Where a drone's 40 mm arm spar meets a 1 mm sheet wall at 30 degrees from square, this part spreads the spar's load, up to 1,040 N across its axis, into the sheet. It lies flat on the wall's outer face, and M3 screws come through the wall on a 42 x 39 mm rectangle, the longer side in the plane of the skew. The spar slides in dry from outside and is held true by a jig; adhesive can then be brought in only from below, and must be seen to have filled the joint, on 480 pieces a year.

On the sheet's own 1 mm edge, 1,040 N would put 26 MPa on the adhesive, so the sheet gets a collar 8 mm thick. Over 40 x 8 mm that is 3.3 MPa, which suits epoxy.

The outline is laser-cut from 6061-T6 plate with a pilot opening, and the plate is then bored on an angle plate at 30 degrees. The bore is 40.4 mm, which leaves a 0.2 mm bond line. A skewed bore comes out as an ellipse, so the ring is 9 mm longer than it is high. Four 7 mm ears carry the M3 threads, and the screws need no nuts.

The adhesive decides the inside. A groove 2.5 mm wide runs round the middle of the bore, with a 2 mm port at the bottom and one at the top. Once the spar is in, the bore's open edges are sealed with a fillet of thick epoxy, or the filling would run out of the 0.2 mm gap. Epoxy injected below then runs round the spar and shows above when the groove is full. The gap on either side fills from the groove and can't be seen, so the seat as drawn misses the need to see the joint filled. It must get 1 mm holes into the gap, 2.75 mm from each port toward either face. The lower two are stopped with the fillet's epoxy; once the upper port shows epoxy it is held shut, and injection goes on until the upper two holes show it too. A first joint is still sawn open to set how slowly to inject, so that no air stays lower down.

A 0.6 mm lead-in on the outer face guides the spar.

The model, in FreeCAD:

```python
"""Skew seat. z = 0 in the middle of its thickness: the wall's outer face is at z = -4, the spar comes from +Z, and Y stands upright."""

import math
import FreeCAD as App
import Part
from FreeCAD import Vector

BEARINGS = (0, 60, 120, 180, 240, 300)
GLUE = 0.2  # bond line


def cos(degrees):
    return math.cos(math.radians(degrees))


def sin(degrees):
    return math.sin(math.radians(degrees))


SPAR_D = 40
SEAT_BORE = SPAR_D + 2 * GLUE
SKEW = 90 - BEARINGS[1]  # a stub spar meets the walls so far from square
SEAT_T, SEAT_WALL, SEAT_EAR_D, SEAT_LEAD_IN, SEAT_GROOVE_D, SEAT_GROOVE_W, PORT_D = 8, 2.2, 7, 0.6, 42, 2.5, 2
SEAT_STRETCH = 9
SKEW_SEAT_SCREWS = (42, 39)
HOLE_STRETCH = 7.5

X, Y, Z = Vector(1, 0, 0), Vector(0, 1, 0), Vector(0, 0, 1)


def flanks(stretch, d):
    """The two straight sides of a stadium, the lower one first."""
    return [Part.makeLine(Vector(-stretch / 2, y, 0), Vector(stretch / 2, y, 0)) for y in (-d / 2, d / 2)]


def stadium(stretch, d):
    """A circle that is drawn out along X."""
    bottom, top = flanks(stretch, d)
    right = Part.makeCircle(d / 2, Vector(stretch / 2, 0, 0), Z, -90, 90)
    left = Part.makeCircle(d / 2, Vector(-stretch / 2, 0, 0), Z, 90, 270)
    return Part.Face(Part.Wire([bottom, right, top, left]))


def seat_outline(stretch, screws):
    r = SEAT_BORE / 2 + SEAT_WALL
    ear_r = SEAT_EAR_D / 2
    centre = Vector(stretch / 2, 0, 0)
    ear = Vector(screws[0] / 2, screws[1] / 2, 0)

    # the fillets' centres, from the triangle of wall, ear and fillet
    span = (ear - centre).Length
    lean = math.degrees(math.atan2(ear.y - centre.y, ear.x - centre.x))
    to_wall, to_ear = r + SEAT_WALL, ear_r + SEAT_WALL
    a = math.degrees(math.acos((to_wall**2 + span**2 - to_ear**2) / (2 * to_wall * span)))
    b = math.degrees(math.acos((to_ear**2 + span**2 - to_wall**2) / (2 * to_ear * span)))
    low = centre + Vector(to_wall * cos(lean - a), to_wall * sin(lean - a), 0)
    high = centre + Vector(to_wall * cos(lean + a), to_wall * sin(lean + a), 0)

    # counterclockwise, from the lower flank to the upper one and back
    corner = [
        Part.makeCircle(SEAT_WALL, low, Z, lean + b, lean - a + 180),
        Part.makeCircle(ear_r, ear, Z, lean + b - 180, lean - b + 180),
        Part.makeCircle(SEAT_WALL, high, Z, lean + a + 180, lean - b + 360),
        Part.makeCircle(r, centre, Z, lean + a, 90),
    ]
    right = [e.mirror(Vector(), Y) for e in reversed(corner)]
    right += [Part.makeCircle(r, centre, Z, a - lean, lean - a)] + corner
    left = [e.mirror(Vector(), X) for e in reversed(right)]
    bottom, top = flanks(stretch, 2 * r)
    return Part.Face(Part.Wire(right + [top] + left + [bottom]))


def seat_mouth(skew, grow, z):
    """Where the bore leaves a seat's outer face."""
    centre = Vector(SEAT_T / 2 * math.tan(math.radians(skew)), 0, z)
    mouth = Part.Ellipse(Vector(), SEAT_BORE / 2 / cos(skew) + grow, SEAT_BORE / 2 + grow)
    return Part.Wire([mouth.toShape().translated(centre)])


skew = SKEW
stretch = SEAT_STRETCH
groove_stretch = HOLE_STRETCH
screws = SKEW_SEAT_SCREWS

piece = seat_outline(stretch, screws).translated(Vector(0, 0, -SEAT_T / 2)).extrude(Vector(0, 0, SEAT_T))

axis = Vector(sin(skew), 0, cos(skew))
piece = piece.cut(Part.makeCylinder(SEAT_BORE / 2, 2 * SPAR_D, axis * -SPAR_D, axis))

lead_in = Part.makeLoft(
    [seat_mouth(skew, SEAT_LEAD_IN - depth, SEAT_T / 2 - depth) for depth in (-SEAT_LEAD_IN, 3 * SEAT_LEAD_IN)],
    True,
)
piece = piece.cut(lead_in)

groove = stadium(groove_stretch, SEAT_GROOVE_D).translated(Vector(0, 0, -SEAT_GROOVE_W / 2))
piece = piece.cut(groove.extrude(Vector(0, 0, SEAT_GROOVE_W)))

piece = piece.cut(Part.makeCylinder(PORT_D / 2, 2 * SPAR_D, Vector(0, -SPAR_D, 0), Y))

for x in (-screws[0] / 2, screws[0] / 2):
    for y in (-screws[1] / 2, screws[1] / 2):
        piece = piece.cut(Part.makeCylinder(3 / 2, SEAT_T, Vector(x, y, -SEAT_T / 2)))  # M3

result = piece
Part.show(result)
```
